- Leads air from a robot vacuum's dust bin down and under its blower, into the blower's eye.
- Datum: blower axis on the chassis floor; y back, z up.
- Chassis floor: flat ABS at z = 0, open to this part over its whole area; the joint must be airtight for life.
- Bin: its rear wall stands at y = −45.4, with an outlet 64 mm wide from z = 3.3 to 10.3. The bin is lifted out often. A 2 mm foam frame on this part must be pressed to about 1.3 mm.
- Blower: 145 g, rests on this part at z = 12.8 and is clamped from above. Its spigot is 32 mm across and 2 mm long, with a 28 mm bore.
- Room: screw bosses, 6.4 mm across, stand at (±39, −34).
- Filtered, dry air.
- 200,000 a year.

The chassis already has a flat floor, so this duct needs none. It is a trough turned upside down, moulded in ABS like the chassis, and its lower edge is welded to the floor. That closes it without a seal and lets the passage come off a plain core.

Walls and roof are 2 mm thick. Just behind the sill in front, the passage is 64 mm wide and 10.8 mm high, 691 mm². It narrows toward the blower and ends in a rounded back 25 mm behind the axis. On the way to the eye it stays well above the 64 x 7 = 448 mm² of the bin's outlet, so the duct isn't the narrowest place.

At 68 mm outside it passes between the two bosses. The front ends at y = −44.1, which leaves the foam its 1.3 mm against the bin. Roof and walls back the foam's top and sides. Its lower strip needs a sill across the front, 2 mm thick and 3.3 mm high, welded to the floor like the walls. With the front open down to the floor, nothing would press that strip, and the blower would draw air in past the bin through the 3.3 mm under the bin's outlet. The opening above the sill takes a slide in the mould, and its 64 x 7.5 = 480 mm² is still more than the bin's outlet has.

The roof is also the blower's seat. A 32.2 mm hole takes the spigot, whose 2 mm length just fills the roof's thickness and centres the blower.

The model, in build123d:

```python
"""Fan duct. The brief's datum, the blower's axis on the chassis floor, lies at (0, 114, 25.2) here."""

import math
from build123d import *

DRAFT = 0.6
WALL = 2.2
FLOOR = 23
FLOOR_TOP = FLOOR + WALL
BIN = (-102, 102, 18, 69)
FAN = (0, 114)
FAN_LOW = 38
SKETCH_PLANES = {"z": Plane.XY, "x": Plane.YZ, "y": Plane.XZ}
AXES = {"x": Vector(1, 0, 0), "y": Vector(0, 1, 0), "z": Vector(0, 0, 1)}


def poly(*corners, grow=0):
    """An outline through corners (u, v) or (u, v, radius), moved outward by grow."""
    spots = [Vector(c[0], c[1]) for c in corners]
    if sum(a.cross(b).Z for a, b in zip(spots, spots[1:] + spots[:1])) < 0:
        return poly(*corners[::-1], grow=grow)
    bends = []
    for k, spot in enumerate(spots):
        a, b = (spot - spots[k - 1]).normalized(), (spots[(k + 1) % len(spots)] - spot).normalized()
        turn = math.atan2(a.cross(b).Z, a.dot(b))
        out = Vector(a.Y + b.Y, -a.X - b.X).normalized()
        spot = spot + out * (grow / math.cos(turn / 2))
        radius = max(corners[k][2] + grow * math.copysign(1, turn), 0) if len(corners[k]) > 2 and corners[k][2] else 0
        reach = radius * math.tan(abs(turn) / 2)
        bends.append((spot - a * reach, spot - out * math.copysign(radius / math.cos(turn / 2) - radius, turn), spot + b * reach))
    edges = []
    for (start, middle, end), following in zip(bends, bends[1:] + bends[:1]):
        if (end - start).length > 1e-6:
            edges.append(Edge.make_three_point_arc(start, middle, end))
        if (following[0] - end).length > 1e-6:
            edges.append(Edge.make_line(end, following[0]))
    return Face(Wire(edges))


def rect(u0, u1, v0, v1, r=0, grow=0):
    return poly((u0, v0, r), (u1, v0, r), (u1, v1, r), (u0, v1, r), grow=grow)


def disc(spot, d):
    return Pos(spot[0], spot[1]) * Face(Wire.make_circle(d / 2))


def discs(spots, d):
    return [disc(spot, d) for spot in spots]


def laid(outline, level, axis="z"):
    return SKETCH_PLANES[axis].offset(-level if axis == "y" else level).location * outline


def prism(outline, start, end, draft=DRAFT, axis="z"):
    """The outline at start, extruded to end and narrowing on its way by the draft."""
    base, way = laid(outline, start, axis), AXES[axis] * math.copysign(1, end - start)
    solid = Solid.extrude(base, way * abs(end - start))
    if not draft:
        return solid
    return solid.draft([f for f in solid.faces() if abs(f.normal_at().dot(way)) < 0.01], Plane(base.center(), z_dir=way), draft)


def listed(outlines):
    return outlines if isinstance(outlines, list) else [outlines]


def pad(outlines, start, end, draft=DRAFT, axis="z", mode=Mode.ADD):
    add([prism(o, start, end, draft, axis) for o in listed(outlines)], mode=mode)


def pocket(outlines, start, end, draft=DRAFT, axis="z"):
    pad(outlines, start, end, draft, axis, Mode.SUBTRACT)


def holes(spots, d, start, end, axis="z"):
    pocket(discs(spots, d), start, end, 0, axis)


DUCT_FRONT = BIN[3] + 0.9
SILL_TOP = 28.5  # level with the lower edge of the bin's outlet


def fan_duct_outline(grow=0):
    return poly((-32, DUCT_FRONT - 8), (32, DUCT_FRONT - 8), (32, DUCT_FRONT + 6), (21, FAN[1] + 25, 20), (-21, FAN[1] + 25, 20), (-32, DUCT_FRONT + 6), grow=grow)


with BuildPart() as part:
    pad(fan_duct_outline(2), FLOOR_TOP, FAN_LOW)
    pocket(fan_duct_outline(), FLOOR_TOP, FAN_LOW - 2)
    pad(rect(-33, 33, DUCT_FRONT - 1, DUCT_FRONT + 2), SILL_TOP, FLOOR_TOP)  # the sill behind the foam's lower strip; the next cut trims its front
    pocket(rect(-50, 50, 50, DUCT_FRONT), FLOOR_TOP, FAN_LOW, -DRAFT)
    holes([FAN], 32.2, FAN_LOW - 2, FAN_LOW)

result = part.part
```
